This wheel locks a hand-wound strap drum against running back. It sits on a shaft 20 mm round with four flats 17 mm across, in a slot that leaves it a radius of 19 mm and a width of 7.1 mm; two pawls, their noses rounded to 0.3 mm, work on it, each pushing with up to 2.4 kN along a line 15.7 mm from the axis. Strap can build up to a radius of 20 mm on the drum and may slip back no more than 5 mm. Expect grease, some dust, and 20,000 wheels a year.

Slip-back sets the tooth count. At a radius of 20 mm, 24 teeth would let the strap back 5.2 mm; 36 teeth make it 3.5 mm and still leave a pitch of 3.2 mm at the tips.

The teeth run from a radius of 17 to 18.4 mm, with a radial front face, a short land and a sloping back. The rounding of the pawl's nose keeps the lowest 0.5 mm of the face out of contact. Over a width of 6.5 mm the other 0.9 mm offers 5.9 mm², so 2.4 kN presses on it with about 410 MPa. Roots are rounded to 0.25 mm; I estimate up to 650 MPa there, which wants a test.

The hole copies the shaft's flats at 17.1 mm across, with rounded corners, and leaves about 7 mm of ring under the teeth. Every feature runs straight through, so the wheel is pressed and sintered to shape, then hardened to 52 HRC, with no tooth cutting.

The part in CadQuery (millimetres):

```python
"""Ratchet wheel."""

from math import cos, hypot, radians, sin
import cadquery as cq


def polar(r, angle):
    return r * cos(radians(angle)), r * sin(radians(angle))


SEAT_D = 20
SEAT_FLATS = 17
TEETH, TIP_R, ROOT_R, RATCHET_W = 36, 18.4, 17, 6.5
PITCH = 360 / TEETH

teeth = [polar(r, k * PITCH + a) for k in range(TEETH) for r, a in ((ROOT_R, 0), (TIP_R, 0), (TIP_R, 1.2))]
wheel = (
    cq.Workplane("XY")
    .polyline(teeth)
    .close()
    .extrude(RATCHET_W / 2, both=True)
    .edges("|Z")
    .filter(lambda e: hypot(e.Center().x, e.Center().y) < ROOT_R + 0.1)
    .fillet(0.25)
)

bore = (
    cq.Workplane("XY")
    .circle(SEAT_D / 2 + 0.05)
    .extrude(RATCHET_W, both=True)
    .intersect(cq.Workplane("XY").box(SEAT_FLATS + 0.1, SEAT_FLATS + 0.1, 2 * RATCHET_W))
    .edges("|Z")
    .fillet(1)
)

result = wheel.cut(bore)
```
